- An upright duct at the rear left corner of a machine frame, for the site's own lines. 40 a year.
- Datum: the floor, the frame's left outer face and its rear end.
- Below, it is held on the base rail's outer face, from 70 to 110 high. Above, a 6 mm steel tab reaches it at 738 to 744. Only the last 40 mm of the frame are free for it, as a side panel ends 42 mm before the rear end.
- Standard plugs for 90 x 60 mm tube close both ends, the long side front to rear.
- Lines up to 20 mm thick pass through the rear side, at 196 and 636.
- On the left side the site needs pairs of fixings 44 mm apart: 12 mm cage nut holes at 709, M8 bolts at 604, M5 clips at 116.
- Load: a 200 N pull on the lines.

Standard plugs are to close the ends, so the outside is 90 x 60 mm. I take hollow section in S235 with a 2 mm wall, which can be welded to the frame and coated with it.

The duct is 683 mm long and starts 76 mm over the floor. This lays 34 mm of its height against the base rail for the lower weld. Its top, at 759, stands 15 mm above the tab, so there is wall on both sides of the upper weld.

Strength doesn't decide the wall. A 200 N pull midway between the welds, about 645 mm apart, gives 32 N m and less than 3 MPa.

The two 25 mm holes for lines are in the rear wall only. Bare, their 2 mm edges would cut into a line that is pulled, so each hole gets a rubber grommet for 2 mm sheet. Its 20 mm bore passes the thickest line and leaves 2.5 mm of rubber between line and steel. The grommets go in after coating and before any line. The fixings are in the left wall only: two square holes of 12 mm, two of 9 mm and two of 5.5 mm. The square ones are milled, the round ones drilled, before welding.

The part in CadQuery (millimetres):

```python
"""Service duct.

The origin is the middle of the duct's lower end: 76 over the floor, 30 to the left of the frame's
left outer face and 5 behind its rear end. x runs to the right, y to the rear and z up.
"""

import cadquery as cq


def extent(pair):
    return pair[1] - pair[0]


CLEARANCE = {3: 3.4, 4: 4.5, 5: 5.5, 6: 6.6, 8: 9, 10: 11, 12: 13.5}
SHEET = 2
DUCT = (30, 45)
DUCT_Z = (76, 759)
DUCT_FIXINGS, DUCT_CAGE_Z, DUCT_BOLT_Z, DUCT_CLIP_Z = (-22, 22), extent(DUCT_Z) - 50, extent(DUCT_Z) - 155, 40  # for cage nuts, bolts and clips

duct = (
    cq.Workplane("XY")
    .rect(2 * DUCT[0], 2 * DUCT[1])
    .extrude(extent(DUCT_Z))
    .edges("|Z")
    .fillet(SHEET)
)
bore = (
    cq.Workplane("XY")
    .rect(2 * (DUCT[0] - SHEET), 2 * (DUCT[1] - SHEET))
    .extrude(extent(DUCT_Z))
)
duct = duct.cut(bore)

side = cq.Workplane("YZ", origin=(-DUCT[0], 0, 0))
cages = (
    side.pushPoints([(y, DUCT_CAGE_Z) for y in DUCT_FIXINGS])
    .rect(12, 12)
    .extrude(DUCT[0])
    .edges("|X")
    .fillet(2)
)
bolts = side.pushPoints([(y, DUCT_BOLT_Z) for y in DUCT_FIXINGS]).circle(9 / 2).extrude(DUCT[0])
clips = side.pushPoints([(y, DUCT_CLIP_Z) for y in DUCT_FIXINGS]).circle(CLEARANCE[5] / 2).extrude(DUCT[0])

# the site's lines pass in and out, through rubber grommets with a 20 mm bore
lines = cq.Workplane("XZ").pushPoints([(0, 120), (0, 560)]).circle(25 / 2).extrude(-DUCT[1])

result = duct.cut(cages).cut(bolts).cut(clips).cut(lines)
```
